At the top of a rotary evaporator's splash trap, one piece seals on the vapour duct and carries everything below it. Its foot, the datum, is fused to a borosilicate neck of 32 mm outside and 28.4 mm bore. The duct ends in a ground 24/40 cone, which seats with its 24.0 mm diameter at 50 mm above the foot and tapers 1:10 on diameter to 20.0 mm at 10 mm. A joint clip hooks under a round rim 35 mm across and 5 mm high, whose top is at 50 mm. Trap and flask bend the piece with up to 0.5 N·m. It works under full vacuum, at up to 200 °C and in solvent vapour, and 2,000 are needed a year.

The duct's cone sets the inside: a 1:10 taper from 24 mm at the mouth to 20 mm at the throat, 40 mm long. Below the throat the bore opens to 28.4 mm, so the grinding tool can run out and the foot matches the neck.

The outside follows the taper with a 3 mm wall, from 26 mm at the throat to 29.5 mm under the rim. The throat is the weakest section. Its modulus is 1,121 mm³, so 500 N·mm gives 0.45 MPa.

The rim stands 2.75 mm proud for the clip. Its edges have 2 mm radii, and the mouth is rounded by 0.8 mm.

I use borosilicate 3.3, the glass of the neck. Tube is necked onto a taper mandrel and the bead rolled up, with 0.3 mm a side left in the taper. That is ground out after fusing and annealing, so no heat reaches the finished seat. The seam lies 10 mm below the taper.

CAD program (build123d, mm):

```python
"""Socket."""

from build123d import *

LENGTH = 174
TAPER = 1 / 10  # on the diameter, ASTM E676
WALL = 1.8  # the same on both sides of every seam
BULB_Z = 92.5
NECK_D = 32
NECK_BORE = NECK_D - 2 * WALL
NECK_SEAM = 31.5  # low in the neck, 10 from the throat
SOCKET_D, SOCKET_L, SOCKET_WALL = 24, 40, 3  # 24/40 outer joint, for the vapour duct
SOCKET_H = LENGTH - BULB_Z - NECK_SEAM
THROAT_D, THROAT_Z = SOCKET_D - TAPER * SOCKET_L, SOCKET_H - SOCKET_L
SHOULDER_Z, SHOULDER_H, SHOULDER_R, THROAT_R = 6, 4, 5, 2.5
BEAD_D, BEAD_H, BEAD_R = 35, 3.5, 2  # the upper clip hooks under the bead
FLARE_H, FLARE_R = 1.5, 2.5
MOUTH_R = 0.8


def socket_profiles(stock=0):
    """Outside and bore; stock is left in the taper for grinding."""
    under_bead = BEAD_H + FLARE_H
    outside = [
        (NECK_D / 2, 0),
        (NECK_D / 2, SHOULDER_Z, SHOULDER_R),
        (THROAT_D / 2 + SOCKET_WALL, SHOULDER_Z + SHOULDER_H, THROAT_R),
        ((SOCKET_D - TAPER * under_bead) / 2 + SOCKET_WALL, SOCKET_H - under_bead, FLARE_R),
        (BEAD_D / 2, SOCKET_H - BEAD_H, BEAD_R),
        (BEAD_D / 2, SOCKET_H, BEAD_R),
    ]
    bore = [
        (NECK_BORE / 2, 0),
        (NECK_BORE / 2, SHOULDER_Z - WALL / 2, SHOULDER_R - WALL),
        (THROAT_D / 2 - stock, THROAT_Z),
        (SOCKET_D / 2 - stock, SOCKET_H, MOUTH_R),
    ]
    return outside, bore


def wall_section(outside, bore):
    """The glass between two profiles."""
    with BuildSketch() as section:
        with BuildLine():
            for profile in (outside, bore):
                for start, end in zip(profile, profile[1:]):
                    if len(end) == 4:
                        ThreePointArc(start[:2], end[2:], end[:2])
                    else:
                        Line(start[:2], end[:2])
            Line(outside[0][:2], bore[0][:2])
            Line(outside[-1][:2], bore[-1][:2])
        make_face()
        for r, z, radius in (corner for corner in outside + bore if len(corner) == 3):
            fillet(section.vertices().sort_by_distance((r, z))[0], radius)
    return section.sketch


with BuildPart() as socket:
    with BuildSketch(Plane.XZ):
        add(wall_section(*socket_profiles()))
    revolve(axis=Axis.Z)

result = socket.part
```
